A robotic mower is picked up with one hand under its tail, and this part is what the fingers hold.
- Datum: ground under the rear axle, z up, tail toward +y, mm.
- It is fixed to two bosses of the lid at (±65,104). Their undersides are Ø11 at z=157, cored for 3.9 mm screws driven from below.
- The tub's edge ends at y=95, and the shell's inner wall begins at about y=125; above, there is room up to z=200.
- Load: 170 N upward at the middle, y=109.
- Bare, wet or gloved fingers reach in from below; mud and spray come the same way.
- 20,000 a year.

Fingers come from below and pull up, so I make a pocket that is open underneath. Its 3 mm plate lies under the lid's bosses. Lifting presses the plate against them, and the screws only keep the part from falling off.

The pocket is about 24 mm high inside and about 100 mm wide near its front, enough for four fingers. Fore and aft it measures 17 mm at the roof and 19 at the mouth, which is what the space between tub and shell allows. Its 3° sides let the core out, and mud too.

PP-GF30 doesn't mind water and is stiff enough. Between pocket and boss the plate works alone: 85 N × 10 mm over a section 27 × 3 mm gives about 21 MPa. Elsewhere the pocket's tall walls carry the bending. Rounded roots spare the plastic. The fingers are spared too: they bear on the mouth's lower edge, at z=154, as they lift, and a sharp one would cut into them under the 170 N. So it has a radius of 1.5 mm all round, which widens the mouth's 19 mm to 22 at the very edge. The round ends under the pocket's wall, and the plate keeps its full 3 mm where it works alone.

The model, in build123d:

```python
"""Handle. The finger pocket under the tail."""

import math
from build123d import *

WALL = 3
THIN = 2.5
DRAFT = 1
BIG, SMALL = 3.9, 2.9  # thread-forming screws
CLEAR = {BIG: 4.5, SMALL: 3.4}
THIN_CORNER_R = THIN / 2
ROOT_R = 0.8
MOUTH_R = 1.5  # the mouth's lower edge, on which the fingers bear
HANDLE_SCREW, HANDLE_Z, HANDLE_GRIP = (65, 104), 157, [(55, 99.5, 4), (42, 118.5, 16)]
HANDLE = [(79, 96, 3), (58, 123, 5)]


def tan(degrees):
    return math.tan(math.radians(degrees))


def both(half):
    """A right half, listed counter-clockwise, with its mirror image."""
    return [*half, *[(-x, *rest) for x, *rest in reversed(half) if x]]


def outline(corners, grow=0.0):
    """The wire round counter-clockwise corners (x, y, radius), grown outward."""
    spots, runs = [Vector(*c[:2]) for c in corners], []
    for k, corner in enumerate(corners):
        a, b = (spots[k] - spots[k - 1]).normalized(), (spots[(k + 1) % len(spots)] - spots[k]).normalized()
        turn = math.atan2(a.cross(b).Z, a.dot(b))
        tip = spots[k] + Vector(a.Y + b.Y, -a.X - b.X) * (grow / (1 + a.dot(b)))
        r = max(corner[2] + math.copysign(1, turn) * grow, 0.3) if corner[2:] and corner[2] else 0
        reach = r * abs(math.tan(turn / 2))
        runs.append((tip - a * reach, tip + (b - a).normalized() * (r / math.cos(turn / 2) - r), tip + b * reach) if r else (tip,))
    edges = []
    for run, following in zip(runs, runs[1:] + runs[:1]):
        edges += [Edge.make_three_point_arc(*run)] if run[1:] else []
        edges.append(Edge.make_line(run[-1], following[0]))
    return Wire(edges)


def stack(*levels):
    """A ruled solid through outlines, each given as (z or plane, corners, grow)."""
    return Solid.make_loft([(at if isinstance(at, Plane) else Plane.XY.offset(at)) * outline(*rest) for at, *rest in levels], ruled=True)


def drafted(corners, root, end, grow=0.0, draft=DRAFT):
    """A prism that has the outline's size at z = end and widens toward z = root."""
    return stack((root, corners, grow + abs(end - root) * tan(draft)), (end, corners, grow))


def take(*solids):
    """Cuts solids from the part that is being built."""
    add(list(solids), mode=Mode.SUBTRACT)


def sharp_edges(shape, hollow, least=55):
    """The inside corners (hollow) or the outside edges of a shape at which its faces turn by more than so many degrees."""
    normals, found = {}, []
    for face in shape.faces():
        for edge in face.edges():
            normal = face.normal_at(edge @ 0.5)
            if edge in normals and normal.get_angle(normals[edge]) > least and (normals[edge].cross(normal).dot(edge % 0.5) > 0) == hollow:
                found.append(edge)
            normals[edge] = normal
    return ShapeList(found)


def rounded(shape, r, where=lambda edge: True, hollow=False, least=55):
    """A body with a radius on its sharp outside edges, or in its inside corners."""
    return shape.solid().fillet(r, sharp_edges(shape, hollow, least).filter_by(where))


def pairs(places):
    return [(side * x, *rest) for x, *rest in places for side in (1, -1)]


with BuildPart() as handle:
    add(drafted(both(HANDLE), HANDLE_Z, HANDLE_Z - WALL, draft=0))
    add(drafted(both(HANDLE_GRIP), HANDLE_Z - 1, HANDLE_Z + 24, 1.2, 3))
    fillet(sharp_edges(handle.part, True), ROOT_R)
    fillet(handle.edges().group_by(Axis.Z)[-1], THIN_CORNER_R + THIN)
    take(rounded(drafted(both(HANDLE_GRIP), HANDLE_Z - 4, HANDLE_Z + 24 - THIN, -1.2, 3), THIN_CORNER_R, lambda e: e.center().Z > HANDLE_Z))
    fillet(handle.faces().sort_by(Axis.Z)[0].inner_wires()[0].edges(), MOUTH_R)  # before the screw holes, while the mouth is the plate's only opening
    with BuildSketch(Plane.XY.offset(HANDLE_Z)):
        with Locations(*pairs([HANDLE_SCREW])):
            Circle(CLEAR[BIG] / 2)
    extrude(amount=-WALL, mode=Mode.SUBTRACT)

result = handle.part
```
